A loose plastic ring steadies the free tip of a 12 mm ball screw turning at up to 2,250 rpm inside a rod with a 19 mm bore, and this piece keeps the ring on the tip. The ring is 8 mm long with a 10.2 mm bore, a 13 mm hub and an 18.6 mm outside, and three air grooves in its rim reach in to 8.7 mm from the axis; they must stay open. The screw's tip has an M6 thread 11 mm deep, and a plug in the rod comes within 13.5 mm of the tip's face. Need: 4,000 a year.

The job is that of a shoulder screw: it must clamp on the screw's tip and still leave the ring free. It is turned from stainless 303, which cuts well and needs no plating on its running shoulder.

The shoulder is 10 mm in diameter and 8.2 mm long, so the 8 mm ring keeps 0.2 mm of play both along and across. Its end face bears on the screw's tip, and the M6 shank behind it is 9 mm long, inside the 11 mm of thread.

The head is 16 mm across: it covers the 13 mm hub but stays inside the air grooves, which begin at 17.4 mm diameter. At 4 mm thick it ends 12.2 mm ahead of the tip and misses the rod's plug by 1.3 mm. Two flats 13 mm apart take a thin spanner.

The model, in build123d:

```python
"""Wear ring holder, built from the head's free face at z = 0; Z points to the ball screw, whose tip's face lies at z = 12.2."""

from build123d import *

lead_in = 0.5
relief_l = 2
wear_l = 8
wear_bore = 10
wear_head_d = 16
wear_head_l = 4
wear_head_af = 13
wear_thread, wear_thread_l = 6, 9
BASE = (Align.CENTER, Align.CENTER, Align.MIN)


def turned(*outline):
    """Half section (diameter, z) for a revolve about Z."""
    with BuildSketch(Plane.XZ) as half:
        Polygon(*[(d / 2, z) for d, z in outline], align=None)
    return half.sketch


def thread_root(d):
    """Diameter of the relief and of the starting chamfer of a thread of 1 mm pitch."""
    return d - 1.4


wear_stop = wear_head_l + wear_l + 0.2


def wear_holder_outline():
    end, root = wear_stop + wear_thread_l, thread_root(wear_thread)
    return [(wear_head_d - 1, 0), (wear_head_d, lead_in), (wear_head_d, wear_head_l), (wear_bore, wear_head_l), (wear_bore, wear_stop - 0.3), (wear_bore - 0.6, wear_stop),
            (root, wear_stop), (root, wear_stop + relief_l), (wear_thread, wear_stop + relief_l), (wear_thread, end - 0.7), (root, end)]


with BuildPart() as holder:
    revolve(turned((0, 0), *wear_holder_outline(), (0, wear_stop + wear_thread_l)), Axis.Z)
    with GridLocations(wear_head_af + 4, 1, 2, 1):
        Box(4, wear_head_d, wear_head_l - 1, align=BASE, mode=Mode.SUBTRACT)

result = holder.part
```
